Two of these per actuator, 800 a year, hold a switch rail beside a painted steel tube of 50 mm diameter. Each carries a steel stand-off, 22 mm across and 24 long, parallel to the tube, with its centre 39 mm from the tube's axis and 27° above the horizontal; rail and switches weigh less than 1 kg together. The clamp must slide and turn on the tube until the rail is level, then grip it with an M5 screw and nut that a fitter reaches from below. It lives outdoors in dust and splash water.

The load is slight, so ease of setting decides. A single strip of S235, 3 thick and 12 wide, is laser cut with its holes, then rolled to the tube's 25 mm radius. It needs no tool of its own.

Its two ears point down, away from the stand-off, where the screw can be reached. They stand 4 mm apart on the tube, which leaves travel to tighten. Their bends have an inside radius of 3 mm, equal to the thickness, which mild steel takes.

The 5.5 mm holes lie 40.5 mm from the tube's axis, on the flat part of the ears, which runs from 30 to 47. Screw head and nut therefore sit clear of the bends. The band's outside lies at 28 mm, so the stand-off, with its 11 mm radius, touches it at 39 and can be welded there. Paint follows the welding.

CAD program (build123d, mm):

```python
"""Band clamp. A rolled strip whose two ears a bolt draws together.

The tube's axis is z, from one edge of the band; y points down, to the ears.
"""

from math import asin, cos, degrees, radians, sin
from build123d import *

CUT = Mode.SUBTRACT
CLEAR = {3: 3.4, 4: 4.5, 5: 5.5, 6: 6.6, 8: 8.5, 12: 13}  # clearance holes
TUBE_D = 50
BAND_W = 12
BAND_T = 3
BAND_GAP = 4
BAND_EAR = 47
BAND_BOLT = 5
BAND_BOLT_R = 40.5


def polar(r, angle):
    return r * cos(radians(angle)), r * sin(radians(angle))


def facing(point, way):
    """A place whose z axis looks out along way."""
    return Plane(origin=point, z_dir=way).location


BAND_BEND_X = BAND_GAP / 2 + 2 * BAND_T  # centres of the ears' bends, whose inside radius is the thickness
BAND_OPEN = degrees(asin(BAND_BEND_X / (TUBE_D / 2 + 2 * BAND_T)))

r, t = TUBE_D / 2, BAND_T
bend_y = (r + 2 * t) * cos(radians(BAND_OPEN))
with BuildPart() as band:
    with BuildSketch():
        with BuildLine():
            for radius, x in ((r, BAND_GAP / 2), (r + t, BAND_GAP / 2 + t)):
                px, py = polar(radius, 90 - BAND_OPEN)
                ThreePointArc((px, py), (0, -radius), (-px, py))
                for side in (1, -1):
                    TangentArc((side * x, bend_y), (side * px, py), tangent=(0, -1))
                    Line((side * x, bend_y), (side * x, BAND_EAR))
            for side in (1, -1):
                Line((side * BAND_GAP / 2, BAND_EAR), (side * (BAND_GAP / 2 + t), BAND_EAR))
        make_face()
    extrude(amount=BAND_W)
    with Locations(facing((0, BAND_BOLT_R, BAND_W / 2), (1, 0, 0))):
        Cylinder(CLEAR[BAND_BOLT] / 2, 4 * BAND_GAP, mode=CUT)

result = band.part
```
